A drone's motor controller lives in a two-part metal box that is sprayed with chemicals and hosed down daily. The joint between the halves needs a seal.

- Upper half: 140 × 60 mm outside with 7 mm corners; 134 × 54 mm inside with 5.5 mm corners.
- Lower half: flat below that edge, with a rim inside that fits the upper half's room and is left out at one end.
- Metal stops outside the walls hold the halves 1.4 mm apart.
- Four M4 bolts, two on each long side, close the box, so the pressure must stay low enough not to bow its edge.
- The box is opened for repair now and then.
- 800 seals a year.

With four bolts round a joint 140 mm long, a solid rubber seal would press hard near the bolts and hardly at all at the ends. Closed-cell foam seals at a low pressure and follows small errors in the faces.

I take 2 mm sheet. The stops leave 1.4 mm, so it is squeezed by 30%.

The shape is a plain frame under the box's wall, 3 mm wide along the sides. The inner rim keeps it from being pushed inward, except at the one end that has none. It needs no bolt holes, because the bolts stand outside the walls. Die cutting gives the same narrow frame every time, and a spare is simply laid in when the box has been opened.

The model, in CadQuery:

```python
"""Controller gasket."""

import cadquery as cq

ESC_L = 140
ESC_W = 60
ESC_R = 7
ESC_WALL = 3
ESC_ROOM_R = 5.5
GASKET_T = 2

room = (
    cq.Workplane("XY")
    .rect(ESC_L - 2 * ESC_WALL, ESC_W - 2 * ESC_WALL)
    .extrude(GASKET_T)
    .edges("|Z")
    .fillet(ESC_ROOM_R)
)

gasket = (
    cq.Workplane("XY")
    .rect(ESC_L, ESC_W)
    .extrude(GASKET_T)
    .edges("|Z")
    .fillet(ESC_R)
    .cut(room)
)

result = gasket
```
